- Stops fine dust before the fan of a small desk vacuum.
- Datum: the top face of the frame that carries it, z = 0, on the axis.
- The frame is polypropylene: a ring 50.2 mm outside and 47.2 inside, with a closed disc of 14 mm in the middle on a 3 mm bar. The filter is fixed to it.
- Above, a fixed seat ring of radius 23.4 to 24.6 comes down to z = 0.4 and must seal on the filter's rim. Ribs at the same level hold the middle.
- A bead of radius 25.5 must be passed when frame and filter go in.
- Air: 0.8 l/s upward, with about 110 Pa to spare for the clean filter.
- Dry crumbs and dust; users tap it clean.
- 50,000 a year.

The pressure to spare settles the medium. About 1,340 mm² stays open between ring, disc, bar and ribs, so the air passes at 0.0008 / 0.00134 = 0.60 m/s. A needled nonwoven that passes 1 m/s at 200 Pa then takes about 120 Pa when clean, slightly over that, so the flow ends just under 0.8 l/s. A denser felt would choke the fan.

I take a polypropylene felt, because it welds to the frame without glue that could soak into the fibres.

It is 0.5 mm thick. The seat leaves 0.4 mm, so the rim is squeezed by a fifth and seals without a gasket. The disc is 50.2 mm across, flush with the frame: it covers the whole seat and still clears the bead by 0.4 mm a side.

A plain round with no holes is cut from the roll by one stroke of a steel-rule die. How fast it clogs is to be tested.

The part in CadQuery (millimetres):

```python
"""Filter disc."""

import cadquery as cq

FILTER_R = 26
FILTER_T = 0.5
BEAD = 0.5
FRAME_PLAY = 0.4  # inside the bead: room for the frame's ring to bulge while its barbs pass
FRAME_R = FILTER_R - BEAD - FRAME_PLAY

disc = cq.Workplane("XY").circle(FRAME_R).extrude(FILTER_T)

result = disc
```
